The roof of a robot guard is made of two equal frames. Each has two long cross beams and four short members between them: one at each end and two at the middle. Design the short member, one part for all places. That makes 96 a year.

Measure from the front beam's outer face. The beams are tube, 34.9 mm wide and 19.05 high, and the rear one ends at 1,200 mm. The end members lie on the guard's side walls and are bolted down to them with M6. On the right wall the bolts stand at 324 and 824 mm, on the left at 554 and 1,054, all on the member's centre line. Roof panes lie on top and lap each member by 10 mm. No bolt head may stand above the frame. Each pane weighs about 5 kg.

The panes need one level surface, so the bar is the same tube as the beams: 34.925 x 19.05 x 1.5 mm, laid flat. Sawn to 1,130.15 mm, it fits between them and is welded there.

All four bolt stations are drilled in every bar. A bar then suits the left wall, the right wall or the middle, and nobody can weld in the wrong one. It can still be turned end for end, and then its holes miss every bolt: the end with a hole 111 mm from it goes to the rear beam, the one with 289 mm to the front. The spare holes weaken nothing that 5 kg panes would notice.

At each station the upper wall has an 11 mm hole and the lower wall a 6.6 mm hole. The M6 head drops inside and bears on the lower wall, so nothing stands proud and the tube is not crushed. The upper hole begins 12 mm from the bar's edge, so the pane's 10 mm lap leaves the bolt free and the roof comes off with its panes in place.

The part in build123d (millimetres):

```python
"""Roof bar. It lies along Z, with +Y up; z = 0 is the front beam's outer face."""

from collections import namedtuple
from build123d import *

CLEAR = {3: 3.4, 4: 4.5, 5: 5.5, 6: 6.6, 8: 9, 10: 11, 12: 13.5, 16: 17.5}
HEAD = {3: 5.5, 4: 7, 5: 8.5, 6: 10, 8: 13, 10: 16, 12: 18, 16: 24}  # ISO 4762
Tube = namedtuple("Tube", "w h wall corner", defaults=[0])  # the corner's radius is 1.5 walls unless it is given
FRAME = Tube(34.925, 19.05, 1.5)
RIGHT_POST, LEFT_POST = 1200, 1660
ROOF_FRONT, ROOF_DEEP, ROOF_BOLTS = 26, 1200, 250
DOWN = (Align.CENTER, Align.CENTER, Align.MAX)
CUT = Mode.SUBTRACT
TURNS = {"+Z": (0, 0, 0), "-Z": (180, 0, 0), "+Y": (-90, 0, 0), "-Y": (90, 0, 0), "+X": (0, 90, 0), "-X": (0, -90, 0)}
HERE = Location()


def facing(way, x=0, y=0, z=0):
    """A place whose Z axis points that way."""
    return Pos(x, y, z) * Rot(*TURNS[way])


def holes(places, d, depth, over=0):
    """Holes that go down from each place."""
    with Locations(*[place * Pos(0, 0, over) for place in places]):
        Cylinder(d / 2, depth + over, align=DOWN, mode=CUT)


def sunk(places, m, grip, over):
    """Counterbored holes for cap screws whose heads bear at the places."""
    holes(places, CLEAR[m], grip)
    holes(places, HEAD[m] + 1, 0, over)


def slab(sketch, z0, z1, at=HERE, mode=Mode.ADD):
    """A sketch, extruded between two heights of a place."""
    add(Solid.extrude((at * Pos(0, 0, z0)) * sketch.face(), Plane(at).z_dir * (z1 - z0)), mode=mode)


def outline(points, r=0):
    with BuildSketch(mode=Mode.PRIVATE) as sketch:
        Polygon(*points, align=None)
        if r:
            fillet(sketch.vertices(), r)
    return sketch.sketch


def oblong(a, b, r=0):
    return outline([(-a / 2, -b / 2), (a / 2, -b / 2), (a / 2, b / 2), (-a / 2, b / 2)], r)


def corner(size):
    return size.corner or 1.5 * size.wall


def tube(size, z0, z1):
    """A length of hollow section along Z."""
    slab(oblong(size.w, size.h, corner(size)), z0, z1)
    slab(oblong(size.w - 2 * size.wall, size.h - 2 * size.wall, corner(size) - size.wall), z0, z1, mode=CUT)


def on_side(side, y, points):
    """Places on a face that looks to +Y (1) or -Y (-1), from points in XZ."""
    return [facing("+Y" if side > 0 else "-Y", x, side * y, z) for x, z in points]


ROOF_STATIONS = {side: [post / 2 + z - ROOF_FRONT for z in (-ROOF_BOLTS, ROOF_BOLTS)] for side, post in ((1, RIGHT_POST), (-1, LEFT_POST))}

with BuildPart() as bar:
    tube(FRAME, FRAME.w, ROOF_DEEP - FRAME.w)
    sunk(on_side(1, FRAME.wall - FRAME.h / 2, [(0, z) for stations in ROOF_STATIONS.values() for z in stations]), 6, FRAME.wall, FRAME.h)

result = bar.part
```
